At the top of a small robot, a depth camera needs a platform of its own. It weighs 0.25 kg and stands on a round foot, 61 mm across, centred at x = -38 on the centreline (x forward, y sideways). The foot has no screw holes and sits on a 50 mm foam pad that needs a flat, smooth seat. A clamp above the foot stands on M3 posts at (-23.5, ±39), screwed from below.

Four M3 posts at (-10.5, ±55) and (-73, ±61) carry the platform. Under it turns a lidar head, 71 mm across, centred at x = -7.5; its top is 5 mm below the platform. A hand may push the camera with 10 N, 57 mm up. Weight this high makes the robot tippy, so keep the platform under 60 g. Indoor use, 1,000 a year.

Cast acrylic comes flat and smooth, as the foam pad needs. At 3 mm this deck weighs about 44 g; in 2 mm aluminium it would weigh about 65 g and miss the limit.

A push of 10 N at 57 mm makes 570 N mm. Across the 134 mm width, 3 mm thick, that is about 3 MPa.

The deck is 101 mm long at its corner tabs. Between them both ends are cut back by 6 mm, which still leaves 4.5 mm in front of the foot.

The clamp posts' screws have heads 2.4 mm high on the underside. They stand 42 mm from the lidar's axis, so they miss the turning head sideways as well as in height.

All post holes are 3.4 mm. The outline and holes are laser-cut in one pass, with an arrow that points forward.

CAD program (OpenSCAD, mm):

```openscad
// Upper deck.

$fn = 96;

M3_CLEAR = 3.4;
ACRYLIC = 3;
SIDES = [1, -1];
UPPER_POSTS = [for (p = [[-10.5, 55], [-73, 61]], s = SIDES) [p[0], s * p[1]]];
CAMERA_POSTS = [for (s = SIDES) [-23.5, s * 39]];
ARROW_L = 10;
ARROW_HEAD = 5;
ARROW_SHAFT = 1.8;
UPPER_ARROW = [-56, 38];
DECK_CORNER = 1;
UPPER_REAR = -98;
UPPER_FRONT = 3;
UPPER_Y = 67;
UPPER_NOTCH = 6;
UPPER_FRONT_TAB = 17;
UPPER_REAR_TAB = 9;
ARROW_CORNER = 0.4;
eps = 0.01;

// Rounds the outer corners, then the inner ones.
module rounded(r) {
    offset(r = -r) offset(delta = r)
        offset(r = r) offset(delta = -r)
            children();
}

module arrow(tip) {
    half = [
        [-ARROW_HEAD, ARROW_HEAD / 2],
        [-ARROW_HEAD, ARROW_SHAFT / 2],
        [-ARROW_L, ARROW_SHAFT / 2]
    ];
    translate(tip)
        rounded(ARROW_CORNER)
            polygon(concat([[0, 0]], half, [for (i = [2:-1:0]) [half[i][0], -half[i][1]]]));
}

module outline() {
    difference() {
        translate([UPPER_REAR, -UPPER_Y])
            square([UPPER_FRONT - UPPER_REAR, 2 * UPPER_Y]);
        // Notches between the front tabs and between the rear tabs
        translate([UPPER_FRONT - UPPER_NOTCH, -(UPPER_Y - UPPER_FRONT_TAB)])
            square([UPPER_NOTCH + eps, 2 * (UPPER_Y - UPPER_FRONT_TAB)]);
        translate([UPPER_REAR - eps, -(UPPER_Y - UPPER_REAR_TAB)])
            square([UPPER_NOTCH + eps, 2 * (UPPER_Y - UPPER_REAR_TAB)]);
    }
}

module deck() {
    linear_extrude(ACRYLIC)
        difference() {
            rounded(DECK_CORNER) outline();
            for (p = concat(UPPER_POSTS, CAMERA_POSTS))
                translate(p) circle(d = M3_CLEAR);
            arrow(UPPER_ARROW);
        }
}

deck();
```
